This compound gear passes up to 0.1 N m to the output wheel of a hobby servo, at about 150 rpm. It turns on a fixed 1.5 mm pin; all heights are from its underside, with another gear 0.1 mm below and a fixed 3.6 mm boss at 7.9 mm above. On one side, 8.0 mm off, a 10-tooth pinion, module 0.4, 25 degrees, shift +0.2, drives it between 4.6 and 7.8 mm at 3:1; below 4.6 that neighbour widens to 9 mm across. On the opposite side, at 10.5 mm, it drives a 32-tooth wheel, module 0.5, 25 degrees, shift -0.27, between 0 and 4.6 mm at 3.2:1. Above that wheel rises its shaft, 7.6 mm across. Grease and 60 C; 200,000 a year.

The drive comes in high and leaves low, so the wheel sits on top and the pinion below. The 30-tooth wheel is 12.6 mm across and 2.8 thick, from 5.0 to 7.8 mm. That clears the output wheel's face by 0.4 mm and its shaft by about the same. The 10-tooth pinion fills the 5 mm underneath.

The pinion's teeth are the hardest worked: 0.1 N m at 2.5 mm radius is 40 N over a 4.6 mm face. Unfilled acetal, rounded tooth roots and a full 1.2 mm of material between root and bore are what I can give them; the margin at stall is small.

A ring-shaped recess, 1 mm deep, thins the wheel's top so that it shrinks more evenly. The hub inside it is left standing and runs against the fixed boss. Teeth and bore are moulded in one half, with three gates on the wheel's rim, and the bore is 1.53 mm.

The model, in build123d:

```python
"""Third gear."""

import math
from collections import namedtuple
from build123d import *

BREAK = 0.2
ROOT = 0.3
Stage = namedtuple("Stage", "module angle pinion wheel pinion_shift wheel_shift pinion_addendum thinning")
STAGES = [Stage(0.3, 20, 9, 44, 0.45, -0.38, 0.9, 0.06),  # with the hobbed brass pinion
          Stage(0.3, 20, 10, 43, 0.45, -0.28, 0.9, 0.04),  # the backlash of the fast stages lets the nylon first gear swell
          Stage(0.4, 25, 10, 30, 0.2, -0.26, 1, 0.02),  # the two slow stages have stouter teeth
          Stage(0.5, 25, 10, 32, 0.2, -0.27, 1, 0.02)]
ROOT_RADIUS = 0.38  # in modules
PIN_D = 1.5
PIN_BORE = PIN_D + 0.03
WHEEL_3, GEAR_3_H, DISH_D, DISH_DEPTH = 2.8, 7.8, (4.4, 8.4), 1


def level(z):
    return Plane.XY.offset(z)


def edges_at(part, z):
    return part.edges().filter_by(lambda e: abs(e.bounding_box().min.Z - z) < 1e-3 and e.bounding_box().size.Z < 1e-3)


def rims_at(part, z, *diameters):
    return edges_at(part, z).filter_by(GeomType.CIRCLE).filter_by(lambda e: any(abs(2 * e.radius - d) < 0.02 for d in diameters))


def gear_outline(stage, wheel, z):
    """Involute teeth of a stage's pinion or wheel. On +x a pinion has a tooth, and a wheel a gap."""
    module = stage.module
    teeth, shift, addendum = (stage.wheel, stage.wheel_shift, 1) if wheel else (stage.pinion, stage.pinion_shift, stage.pinion_addendum)
    pressure, pitch = math.radians(stage.angle), module * teeth / 2
    base, root, tip = pitch * math.cos(pressure), pitch - module * (1.25 - shift), pitch + module * (addendum + shift)
    thickness = module * (math.pi / 2 + 2 * shift * math.tan(pressure)) - stage.thinning / 2

    def flank(radius, side):
        roll = math.acos(min(base / radius, 1))
        angle = thickness / (2 * pitch) + math.tan(pressure) - pressure - math.tan(roll) + roll
        return radius * math.cos(angle), side * radius * math.sin(angle)

    start = base if base - root > module / 3 else root
    with BuildSketch() as tooth:
        with BuildLine():
            for side in (1, -1):
                Line((0, 0), flank(start, side))
                ThreePointArc(flank(start, side), flank((start + tip) / 2, side), flank(tip, side))
            ThreePointArc(flank(tip, 1), (tip, 0), flank(tip, -1))
        make_face()
    with BuildSketch(level(z)) as gear:
        Circle(root)
        with PolarLocations(0, teeth, 180 / teeth if wheel else 0):
            add(tooth.sketch)
        fillet(gear.vertices().filter_by(lambda v: math.hypot(v.X, v.Y) < root + 1e-3), ROOT_RADIUS * module)
    return gear.sketch


with BuildPart() as gear:
    extrude(gear_outline(STAGES[3], False, 0), GEAR_3_H - WHEEL_3)
    extrude(gear_outline(STAGES[2], True, GEAR_3_H - WHEEL_3), WHEEL_3)
    with BuildSketch(level(GEAR_3_H)):
        Circle(DISH_D[1] / 2)
        Circle(DISH_D[0] / 2, mode=Mode.SUBTRACT)
    extrude(amount=-DISH_DEPTH, taper=10, mode=Mode.SUBTRACT)
    fillet(edges_at(gear, GEAR_3_H - DISH_DEPTH), ROOT)
    Hole(PIN_BORE / 2)
    chamfer(rims_at(gear, 0, PIN_BORE), BREAK)

result = gear.part
```
